Beside the machine stands an open coolant tank, welded from sheet, 376 x 416 mm outside and 298 mm high. It needs a lid that keeps out chips and dirt and covers the coolant pump. The pump's motor ends 9 mm below the tank's rim. It is cooled through slots in two of the walls, which begin 35 mm below the rim and must stay open. People lift the lid by hand to top up coolant and clear out sludge, so it should come off without tools, yet not slide off when someone bumps into it. Coolant drips on it all day. Plan for 150 a year.

A shallow pan turned upside down does the job. Its flat top rests on the tank's rim, and four flanges reach 18 mm down outside the walls. They hold it in place without fasteners, stiffen the sheet, and lead drips past the rim. They end 17 mm above the cooling slots.

Inside, the lid measures 381 x 421 mm. This leaves 2.5 mm on every side, so that it still drops on easily if the welded tank is a little out of true. Inside the walls nothing hangs below the flat top, and the motor keeps its 9 mm.

The sheet is 2 mm DC01, which makes the lid about 3 kg: easy to lift, but heavy enough to stay put. At 150 a year a press tool would not pay. The blank is laser-cut with relieved corners and folded four times. Paint protects it from the coolant.

The part in FreeCAD (millimetres):

```python
"""Tank lid."""

import math

import FreeCAD as App
import Part
from FreeCAD import Vector

TANK_SIZE = (376, 416, 298)


def folded(across, height, t):
    """The XZ section of a sheet with both sides folded up, bent with inside radius t."""
    r = 2 * t  # outside radius
    c = across - r  # bend centre, at height r
    k = math.sqrt(0.5)

    def line(a, b):
        return Part.LineSegment(Vector(a[0], 0, a[1]), Vector(b[0], 0, b[1])).toShape()

    def bend(side, radius, start, end):
        middle = Vector(side * (c + k * radius), 0, r - k * radius)
        return Part.Arc(Vector(start[0], 0, start[1]), middle, Vector(end[0], 0, end[1])).toShape()

    edges = [
        line((-across, height), (-across, r)),
        bend(-1, r, (-across, r), (-c, 0)),
        line((-c, 0), (c, 0)),
        bend(1, r, (c, 0), (across, r)),
        line((across, r), (across, height)),
        line((across, height), (across - t, height)),
        line((across - t, height), (across - t, r)),
        bend(1, t, (across - t, r), (c, t)),
        line((c, t), (-c, t)),
        bend(-1, t, (-c, t), (-across + t, r)),
        line((-across + t, r), (-across + t, height)),
        line((-across + t, height), (-across, height)),
    ]
    return Part.Face(Part.Wire(edges))


def channel(across, along, height, t):
    """A sheet along Y with two flanges, which reach further above the corner reliefs."""
    half = along - 2.5 * t
    sheet = folded(across, height, t)
    sheet.translate(Vector(0, -half, 0))
    sheet = sheet.extrude(Vector(0, 2 * half, 0))

    half = along - t - 0.2
    walls = [
        Part.makeBox(t, 2 * half, height - 2.5 * t, Vector(x, -half, 2.5 * t))
        for x in (-across, across - t)
    ]
    return sheet.multiFuse(walls).removeSplitter()


def pan(length, width, height, t):
    """A sheet with four flanges folded up, relieved at the corners."""
    along_y = channel(length / 2, width / 2, height, t)
    along_x = channel(width / 2, length / 2, height, t).rotated(Vector(0, 0, 0), Vector(0, 0, 1), 90)
    return along_y.fuse(along_x).removeSplitter()


lid = pan(TANK_SIZE[0] + 9, TANK_SIZE[1] + 9, 20, 2)

result = lid
Part.show(result)
```
